This part closes the front of a pocket flashlight and holds its lens in. Measure everything backwards from the light's front face, which is this part's own front. The aluminium housing starts at 0.9 mm, 20 mm across, with an 18.4 mm bore that runs to a seal seat at 4.1 mm. The lens is a disc 17.0 mm across with its front at 1.7 mm; the beam leaves through its middle 14 mm. Rubber behind the lens pushes it forward all the time, for which allow 60 N. The light may fall 1 m onto concrete, lens first, and goes under 2 m of water. If someone stands it on its face while it's lit, some light should show. It's a visible part on a premium product, and we need 30,000 a year.

The lens must stay put against 60 N with no screws in view, so I press this ring into the housing. It is turned from 6061 aluminium tube and anodised copper. The press diameter is 18.47 mm in the 18.4 mm bore. With 0.64 mm of wall inside 0.8 mm, that gives about 10 MPa over 133 mm², or 200 N at a friction of 0.15.

A shoulder 19.6 mm across lands on the housing at 0.9 mm, so the shoulder and not the press sets how far the lens is pushed back. The rear end stops at 3.8 mm, clear of the seal seat.

The lens sits in a 17.2 mm socket behind a lip with a 15.8 mm opening, which flares to 17.8 mm at the front. The lens face lies 1.7 mm deep, so a flat floor can't touch it. Three notches, 7 mm wide and 0.3 mm deep, let light out when it stands on its face.

CAD program (CadQuery, mm):

```python
"""Bezel."""

import cadquery as cq

EDGE = 0.2
BEZEL_PRESS = 0.07
SLIP = 0.1
NOSE_Z = 0.9
BEZEL_SEAT_D = 18.4
BEZEL_D, BEZEL_LAND, APERTURE_D, BEZEL_CONE_Z, BEZEL_END_Z = 19.6, (17.8, 18.6), 15.8, 1.3, 3.8
NOTCHES = 3
NOTCH_W = 7
NOTCH_DEPTH = 0.3
NOTCH_R = 0.5
OPTIC_Z = 1.7
OPTIC_D = 17
BEZEL_OUTSIDE = [(BEZEL_LAND[1], 0), (BEZEL_D, NOSE_Z - EDGE), (BEZEL_D, NOSE_Z), (BEZEL_SEAT_D + BEZEL_PRESS, NOSE_Z),
                 (BEZEL_SEAT_D + BEZEL_PRESS, BEZEL_END_Z - 2 * EDGE), (BEZEL_SEAT_D - EDGE, BEZEL_END_Z)]
BEZEL_MOUTH = [(BEZEL_LAND[0], 0), (APERTURE_D, BEZEL_CONE_Z)]
BEZEL_SOCKET = [(OPTIC_D + 2 * SLIP + 2 * EDGE, BEZEL_END_Z), (OPTIC_D + 2 * SLIP, BEZEL_END_Z - 2 * EDGE), (OPTIC_D + 2 * SLIP, OPTIC_Z), (APERTURE_D, OPTIC_Z)]


def half_section(outline):
    """The closed wire that revolves about Z into a turned outline."""
    return cq.Workplane("XZ").polyline([(d / 2, z) for d, z in outline]).close()


bezel = half_section(BEZEL_OUTSIDE + BEZEL_SOCKET + BEZEL_MOUTH[::-1]).revolve(360, (0, 0, 0), (0, 1, 0))

notch = (
    cq.Workplane("YZ")
    .center(0, NOTCH_DEPTH - 1)
    .rect(NOTCH_W, 2)
    .extrude(BEZEL_D / 2)
    .edges("|X")
    .fillet(NOTCH_R)
)
for k in range(NOTCHES):
    bezel = bezel.cut(notch.rotate((0, 0, 0), (0, 0, 1), k * 360 / NOTCHES))

result = bezel
```
